This part holds the two 6201 bearings (12 × 32 × 10 mm) of a robot's drive wheel on the outer face of a rocker. Measured outward from that face, the bearings lie at 0 to 10 and 20 to 30 mm and the wheel's mid-plane at 28 mm; the rocker offers a 38 mm bore and four M5 threads on a 52 mm circle, and inside the bore a 25 mm coupling turns up to 3.5 mm short of the face, followed by a 16 mm collar on the axle. The hollow wheel hub turns round the part with 88 mm of room inside, starting at 12 mm and closed by its web at 40 mm. The wheel brings up to 220 N of weight and some side load both ways at 100 rpm, on indoor floors, and 120 are needed a year.

The two bearings must share one axis, so both seats are bored in one chucking as a single 32 mm bore with an N7 fit. The part is turned from aluminium, and the spigot is then turned with the nose held in soft jaws.

A 4 mm spigot centres it in the rocker's 38 mm bore. The flange is 62 mm across and 6 mm thick, with four 5.5 mm holes. Beyond it the nose is 42 mm across, which leaves 5 mm of wall round the bearings and fits well inside the hub. It ends 34 mm from the rocker, 6 mm short of the web.

The bore narrows to 27 mm behind the inner bearing. This shoulder takes side load inward and still clears the coupling. A circlip groove outside the outer bearing takes load outward. The weight puts 220 × 23/20 = 253 N on the outer bearing, little for its size; side load adds to that.

The part in CadQuery (millimetres):

```python
"""Bearing housing. z runs outward from the spigot's inner end, which lies 4 mm inside the rocker's outer face; HOUSING_X and BEARING_X are measured from the robot's middle."""

import cadquery as cq

CHAMBER_D = 38
BEARING = (12, 32, 10)  # 6201
HOUSING_X, HOUSING_LONG, HOUSING_D, HOUSING_FLANGE, HOUSING_BOLTS, HOUSING_SPIGOT = 133, 38, 42, (62, 6), 52, 4
BEARING_X = (HOUSING_X + HOUSING_SPIGOT, HOUSING_X + HOUSING_SPIGOT + 2 * BEARING[2])
CLEAR = {3: 3.4, 4: 4.5, 5: 5.5, 6: 6.6, 8: 9}

CLIP_Z, CLIP_GROOVE = BEARING_X[1] + BEARING[2] - HOUSING_X, (33.7, 1.3)  # DIN 472 ring 32
FLANGE_TOP = HOUSING_SPIGOT + HOUSING_FLANGE[1]
HOUSING_NOSE = [(HOUSING_D / 2 - 0.5, HOUSING_LONG), (HOUSING_D / 2, HOUSING_LONG - 0.5), (HOUSING_D / 2, FLANGE_TOP), (HOUSING_FLANGE[0] / 2 - 0.5, FLANGE_TOP), (HOUSING_FLANGE[0] / 2, FLANGE_TOP - 0.5)]
HOUSING_TAIL = [(CHAMBER_D / 2 - 0.6, 0), (CHAMBER_D / 2 - 0.02, 0.6), (CHAMBER_D / 2 - 0.02, HOUSING_SPIGOT), (HOUSING_FLANGE[0] / 2, HOUSING_SPIGOT)]
HOUSING_SEAT = BEARING[1] / 2 - 0.01
HOUSING_BORE = [(HOUSING_SEAT + 0.6, HOUSING_LONG), (HOUSING_SEAT, HOUSING_LONG - 0.6), (HOUSING_SEAT, HOUSING_SPIGOT), (13.5, HOUSING_SPIGOT), (13.5, 0)]

housing = (
    cq.Workplane("XZ")
    .polyline(HOUSING_NOSE + HOUSING_TAIL[::-1] + HOUSING_BORE[::-1])
    .close()
    .revolve(360, (0, 0, 0), (0, 1, 0))
)
clip_groove = cq.Workplane("XY", origin=(0, 0, CLIP_Z)).circle(CLIP_GROOVE[0] / 2).extrude(CLIP_GROOVE[1])
bolt_holes = cq.Workplane("XY").polarArray(HOUSING_BOLTS / 2, 0, 360, 4).circle(CLEAR[5] / 2).extrude(HOUSING_LONG)

result = housing.cut(clip_groove).cut(bolt_holes)
```
